This piece holds a small motor down on the driver board of a classroom fan module. Take the centre of the board's top face as datum, with Y along the shaft toward the fan and Z up.

The motor lies on Z = 0 from Y = -11.5 to 13.5. It is 20.1 mm across its round sides and 15.1 mm over its flats, give or take 0.2. Its 10 mm rear boss, centred at Z = 7.55, reaches Y = -13.8. A stop on the board ends its forward travel; keep it pressed there.

The board is 27 mm wide and 1.6 mm thick, with 3.1 mm holes at (±15.2, 3.5). Screw heads 5.5 mm across sit at (±22.5, ±10).

Expect 100 N on top, 15 N rearward on the shaft and 20 N upward at its end, Y = 23. Learners must see the motor from above. Indoor use, 12,000 a year.

At this volume a mould pays, and ABS is tough and steady in size indoors. I shape the bracket for one vertical pull without slides: pocket open below and in front, rear notch of 10.2 mm open to the top, 0.5 degrees of draft, and 5 degree shut-offs.

The motor varies, so the 20.2 x 15.3 mm pocket clears the nominal can and eight V ribs grip it. Roof and side ribs stand 0.15 mm into it. Over a can 0.2 mm thin across its flats the roof ribs hang 0.05 mm clear, and the side ribs alone hold it down until a load closes that gap. The side ribs lean 6 degrees to centre the can and wedge it down; two rear ribs push it forward and take the fan's push.

Two roof windows show the motor. The two 1.4 mm bars that they leave rest on the can through mid-span ribs, which pass on a hand's load.

The 2 mm feet take push rivets with 6 mm heads and end at X = ±19.6, 0.15 mm short of the screw heads. They also carry six spare holes.

CAD program (build123d, mm):

```python
"""Bracket."""

import math
from build123d import *

BOARD_W = 27
NOTCH_W = 10.2  # in the rear wall, for the motor's 10 mm boss
SPAN = 39.2
FOOT_T = 2
TOWER_W, ROOF_T = 23.8, 1.4  # width at the roof
POCKET_W, POCKET_H, REAR_PLAY = 20.2, 15.3, 0.1  # at the ceiling; it clears a 130 motor frame, 20.1 x 15.1 x 25, which only the ribs touch
WINDOW_L, WINDOW_Y = 5.1, 3.5
RIB_ANGLE, RIB_DEPTH = 60, 1.2  # V crush ribs; the depth is from the crest to a root sunk in the wall
CRUSH = 0.15  # the ribs are drawn as moulded, so far into the can: 0.3 across its width, against 0.2 of scatter
RIB_YS, ROOF_RIB_L = (-2.8, 9.6), 6  # a roof rib and two side ribs under each bar
SIDE_RIB_LEAN = 6  # a self-locking wedge, which centres the can and presses it onto the board
REAR_RIB_X, REAR_RIB_LEAN = 6.5, 2  # they meet the cap at the shaft's height and stand 0.2 into it at its top
FOOT_X = 15
RIVET_X = 15.2  # 0.2 outside the row of holes, so that the head clears the drafted wall
RIVET_Y, SPARE_Y, RIVET_HOLE = 3.5, -6.5, 3.1
SMALL_PITCH, SMALL_HOLE = 10, 2
EDGE_R = 0.2
POCKET_R, LEAD_IN, HOLE_LEAD_IN = 0.4, 0.5, 0.3
DRAFT = 0.5  # the square walls lean so much for the mould
SHUT_OFF = 5  # lean of the parting line at the pocket's mouth and in the rear notch, where steel shuts on steel
MOTOR_D, MOTOR_FLATS, MOTOR_L = 20.1, 15.1, 25
MOTOR_Y = BOARD_W / 2
MOTOR_BACK = MOTOR_Y - MOTOR_L
TOWER_H = POCKET_H + ROOF_T
POCKET_BACK = MOTOR_BACK - REAR_PLAY
LEAN = math.tan(math.radians(DRAFT))
SHUT_LEAN = math.tan(math.radians(SHUT_OFF))
FLARE = SHUT_LEAN * POCKET_H  # the parting line runs out so far from the ceiling to the board
UP = (Align.CENTER, Align.CENTER, Align.MIN)
DOWN = (Align.CENTER, Align.CENTER, Align.MAX)


def bracket_skin():
    """Feet and tower as one drafted solid."""
    with BuildPart() as skin:
        with BuildSketch():
            Rectangle(SPAN, BOARD_W)
        extrude(amount=FOOT_T, taper=DRAFT)
        with BuildSketch():
            Rectangle(TOWER_W + 2 * LEAN * TOWER_H, BOARD_W)
        extrude(amount=TOWER_H, taper=DRAFT)
        fillet(skin.edges().group_by(Axis.Z)[-1], EDGE_R)
    return skin.part


def bracket_holes():
    """The eight holes in the feet; the rivets' two have a lead-in."""
    with BuildPart() as holes:
        for x, rivet_x in ((-FOOT_X, -RIVET_X), (FOOT_X, RIVET_X)):
            with Locations((rivet_x, RIVET_Y), (x, SPARE_Y)):
                Cylinder(RIVET_HOLE / 2, FOOT_T, align=UP)
            with Locations((x, RIVET_Y - SMALL_PITCH / 2), (x, RIVET_Y + SMALL_PITCH / 2)):
                Cylinder(SMALL_HOLE / 2, FOOT_T, align=UP)
            with Locations((rivet_x, RIVET_Y, FOOT_T)):
                Cone(RIVET_HOLE / 2, RIVET_HOLE / 2 + HOLE_LEAD_IN, HOLE_LEAD_IN, align=DOWN)
    return holes.part


def crush_rib(length):
    """A V rib with its crest on the z axis and its root toward +x."""
    half = RIB_DEPTH * math.tan(math.radians(RIB_ANGLE / 2))
    with BuildPart() as rib:
        with BuildSketch():
            Polygon((0, 0), (RIB_DEPTH, -half), (RIB_DEPTH, half), align=None)
        extrude(amount=length / 2, both=True)
    return rib.part


def bracket_ribs():
    """Eight ribs that clamp the motor. Those on the walls lean, and so run out below as their own lead-in."""
    axis = MOTOR_FLATS / 2
    with BuildPart() as ribs:
        for y in RIB_YS:
            # On the can's upper flat; the roof's bar is the spring behind it
            with Locations(Location((0, y, MOTOR_FLATS - CRUSH), (90, 0, 90))):
                add(crush_rib(ROOF_RIB_L))
            # On the can's two round sides, just above the shaft
            with Locations((0, y, axis)), PolarLocations(0, 2), Locations(Rot(0, -SIDE_RIB_LEAN, 0) * Pos(MOTOR_D / 2 - CRUSH, 0, 0)):
                add(crush_rib(TOWER_H))
        # Behind the motor's end cap, which they push forward against the stop on the board
        with Locations(*[Location((x, MOTOR_BACK, axis), (-REAR_RIB_LEAN, 0, -90)) for x in (-REAR_RIB_X, REAR_RIB_X)]):
            add(crush_rib(TOWER_H))
    return ribs.part


spread = LEAN * POCKET_H  # each inside face opens so much from the ceiling to the board
windows = [(0, WINDOW_Y), (0, POCKET_BACK + WINDOW_L / 2)]
with BuildPart() as bracket:
    add(bracket_skin())
    # Motor pocket, open below and in front, with its ribs
    with BuildPart(mode=Mode.SUBTRACT) as pocket:
        with BuildSketch():
            with Locations((0, POCKET_BACK - spread)):
                Rectangle(POCKET_W + 2 * spread, BOARD_W + LEAD_IN, align=(Align.CENTER, Align.MIN))
        extrude(amount=POCKET_H, taper=DRAFT)
        fillet(pocket.edges().group_by(Axis.Z)[-1].filter_by(Axis.Y), POCKET_R)
        with BuildSketch():
            with Locations(*windows):
                Rectangle(POCKET_W + 2 * spread, WINDOW_L + 2 * spread)
        extrude(amount=POCKET_H, taper=DRAFT)
        add(bracket_ribs(), mode=Mode.SUBTRACT)
    # Two windows in the roof
    with BuildSketch(Plane.XY.offset(TOWER_H)):
        with Locations(*windows):
            Rectangle(POCKET_W + 2 * LEAN * ROOF_T, WINDOW_L + 2 * LEAN * ROOF_T)
    extrude(amount=-ROOF_T, taper=DRAFT, mode=Mode.SUBTRACT)
    # Notch for the motor's rear boss; the parting line slants down its sides, which are drafted away from it
    waist, reach = NOTCH_W / 2, WINDOW_L / 2
    with BuildSketch():
        with Locations((0, POCKET_BACK - FLARE)):
            flank = [(waist + reach * LEAN / SHUT_LEAN, -reach), (waist, 0), (waist + reach * LEAN / SHUT_LEAN, reach)]
            Polygon(*flank, *[(-x, -y) for x, y in flank], align=None)
    extrude(amount=math.hypot(1, SHUT_LEAN) * TOWER_H, dir=(0, SHUT_LEAN, 1), mode=Mode.SUBTRACT)
    # Lead-in along the pocket's lower edges
    mouth = bracket.edges().group_by(Axis.Z)[0]
    chamfer([e for e in mouth if NOTCH_W / 2 + LEAD_IN < abs(e.center().X) < TOWER_W / 2 and abs(e.center().Y) < BOARD_W / 2 - LEAD_IN], LEAD_IN)
    # The side walls' front ends are bevelled out to the parting line
    for side in (-1, 1):
        with BuildSketch():
            with Locations((side * POCKET_W / 2, BOARD_W / 2)):
                Polygon((0, 0), (0, -FLARE), (side * FLARE, 0), align=None)
        extrude(amount=math.hypot(FLARE, spread, POCKET_H), dir=(-side * FLARE, -spread, POCKET_H), mode=Mode.SUBTRACT)
    add(bracket_holes(), mode=Mode.SUBTRACT)

result = bracket.part
```
